The water manifold of an extruder, a box section 60 mm wide and 20 mm high, has to lie level with its underside 37 mm above a steel deck, on two supports 496 mm apart. At each support the deck has two tapped M6 holes, 80 mm apart across the manifold and centred on it, and a flat strap with matching holes lies on top of the manifold. With valves and water the manifold weighs about 5 kg, so each support carries some 25 N besides the pull of the screws; the place can be splashed with water; we build 40 machines a year, which takes 80 supports.

The weight is small, so the height and the screws shape this part. It is a solid block, 96 mm long, 20 mm wide and 37 mm high. Two 6.6 mm holes run straight down through it, 80 mm apart, and one pair of long M6 screws clamps strap, manifold and block to the deck.

The holes pass 6.7 mm clear of the manifold's sides. Beyond them 4.7 mm of metal remain at the block's ends, and 6.7 mm on either side. Because the block is solid, the screws press the manifold on a full column of steel that does not give.

It is milled from S235 flat bar. Top and underside are both machined, so two blocks come out equally high and the manifold lies level without packing. Paint protects the steel from splashes.

The part in build123d (millimetres):

```python
"""Manifold saddle."""

from functools import cache
from build123d import *

X, Y, Z = Vector(1, 0, 0), Vector(0, 1, 0), Vector(0, 0, 1)
CUT = Mode.SUBTRACT
CLEAR = {3: 3.4, 4: 4.5, 5: 5.5, 6: 6.6, 8: 9, 10: 11, 12: 13.5}  # ISO 273, medium


def at(point, axis=Z, turn=0):
    """The place of a piece whose own z runs along axis. Its own x lies along y if the axis is x, else along x."""
    axis = Vector(axis).normalized()
    first = Y if abs(axis.X) > 0.999 else X
    return Plane(point, first - axis * first.dot(axis), axis).location * Rot(Z=turn)


def about(size, middle=0):
    return middle - size / 2, middle + size / 2


LOW_Z = 670
SUPPLY_Z = 707
SADDLE_SCREWS = about(80)


def across(x):
    """Sketch plane (y, z) at x; it extrudes toward +x."""
    return Plane.YZ.offset(x)


def side(y):
    """Sketch plane (x, z) at y; it extrudes toward -y."""
    return Plane.XZ.offset(-y)


def level(z):
    return Plane.XY.offset(z)


def block(x, y, z, mode=Mode.ADD, r=0, along=Z):
    """A block between three pairs of limits, its edges along one axis rounded by r."""
    (u, v, w), plane, way = ((y, z, x), across, 1) if along == X else ((x, z, y), side, -1) if along == Y else ((x, y, z), level, 1)
    with BuildSketch(plane(min(w) if way > 0 else max(w))) as sketch:
        with Locations((sum(u) / 2, sum(v) / 2)):
            size = abs(u[1] - u[0]), abs(v[1] - v[0])
            RectangleRounded(*size, r) if r else Rectangle(*size)
    extrude(sketch.sketch, abs(w[1] - w[0]), mode=mode)


def rods(d, starts, axis, length, mode=Mode.ADD):
    with Locations(*[at(p, axis) for p in starts]):
        Cylinder(d / 2, length, align=(Align.CENTER, Align.CENTER, Align.MIN), mode=mode)


def holes(d, mouths, axis, depth):
    rods(d, mouths, axis, depth, CUT)


@cache
def make_saddle(high):
    with BuildPart() as part:
        block(about(20), about(96), (0, high), r=2)
        holes(CLEAR[6], [(0, y, 0) for y in SADDLE_SCREWS], Z, high)
    return part.part


result = make_saddle(SUPPLY_Z - LOW_Z)
```
